- Bearing housing for a crank that raises a mower's deck; it is joined to a 3.42 mm side plate.
- Datum: the plate's outer face, inboard positive.
- The plate has a 25.3 mm hole for it.
- A 16 mm pin turns in two flanged bushes, 18 mm outside and 12 mm long, with flanges 24 × 1 mm, one from each end.
- Crank plates face the boss at -2.5 and 36.5 mm. Each side needs 1.5 mm of play beside the bush's flange, as welding and coating take some up.
- A box rail lies 23 mm above the pin's axis.
- Load: 2 kN across the pin from a stalled actuator, acting 47 mm inboard and mostly fore and aft. The crank swings slowly through 40 degrees.
- Wet and dirty. 3,200 a year.

Between the cranks there are 39 mm. Two flanges and two gaps take 5, so the boss is 34 mm long, with its outer end flush with the plate.

It has to weld well and take an accurate bore, so it is turned from S235 bar. A 25 mm spigot, as long as the plate is thick, centres it in the hole. The 28 mm shoulder behind stops on the inner face and sets the depth without a gauge. At 14 mm radius it stays 9 mm below the rail.

The finished bore is 18 mm with 0.8 mm lead-ins for the bushes. It is reamed in line after welding, because the weld's heat moves it. Turned to 18 mm at once, it would leave the reamer nothing to cut, so the boss is turned to 17.6 mm with 1 mm lead-ins, and the program shows it like that. The load acts beyond the boss's inner end, so the inner bush takes 2,000 × 41.5 / 23 = 3.6 kN, or about 20 MPa over its 16 × 11 mm.

Alone, the side plate doesn't hold this load. The boss puts 2,000 × 45.3 = 91 N m into it, and round a stiff disc of 14 mm radius that bends a wide plate to about 0.95 × 91,000 / (14 × 3.42²) = 530 MPa, where S235 yields at 235. So the side plate's designer is asked for two ribs of 6 mm plate at each boss, at the pin's height, one in front of it and one behind. Each is welded 50 mm along the plate and 25 mm along the boss, which stands 30.6 mm out from the inner face, before the bore is reamed. They carry the moment out to 64 mm, where the same sum gives about 115 MPa. Their narrow ends raise that somewhat, so a welded sample should be pulled at 2 kN first.

CAD program (OpenSCAD, mm):

```openscad
// Pivot boss. Its shoulder stops on the side plate's inner face.
//
// Origin in the boss's middle; z points outboard, so the plate's outer face is at z = 17.
// Sizes ending in _Y count from the mower's middle.

$fn = 96;

PLATE = 3.42;
REAM_STOCK = 0.4;  // on the bore's diameter, for reaming after welding
LEAD_IN = 0.8 + REAM_STOCK / 2;  // the reamer leaves 0.8
EDGE_BREAK = 0.5;
SIDE_Y = 315;
SIDE_INNER = SIDE_Y - PLATE;
PIVOT_PIN = 16;
BUSH_WALL = 1;
PLAY = 1.5;
// their facing sides
OUTER_CRANK_Y = 317.5;
BELL_CRANK_Y = 278.5;
BOSS_D = 28;
BOSS_SPIGOT = 25;
BOSS_LENGTH = OUTER_CRANK_Y - BELL_CRANK_Y - 2 * (BUSH_WALL + PLAY);
BOSS_Y = (OUTER_CRANK_Y + BELL_CRANK_Y) / 2;

r = BOSS_D / 2;
spigot = BOSS_SPIGOT / 2;
bore = PIVOT_PIN / 2 + BUSH_WALL - REAM_STOCK / 2;
half = BOSS_LENGTH / 2;
shoulder = SIDE_INNER - BOSS_Y;

// as turned; reamed to an H7 seat for two flanged bushes once welded
module boss() {
    rotate_extrude()
        polygon([
            [bore, LEAD_IN - half],
            [bore + LEAD_IN, -half],
            [r - EDGE_BREAK, -half],
            [r, EDGE_BREAK - half],
            [r, shoulder],
            [spigot, shoulder],
            [spigot, half - EDGE_BREAK],
            [spigot - EDGE_BREAK, half],
            [bore + LEAD_IN, half],
            [bore, half - LEAD_IN]
        ]);
}

boss();
```
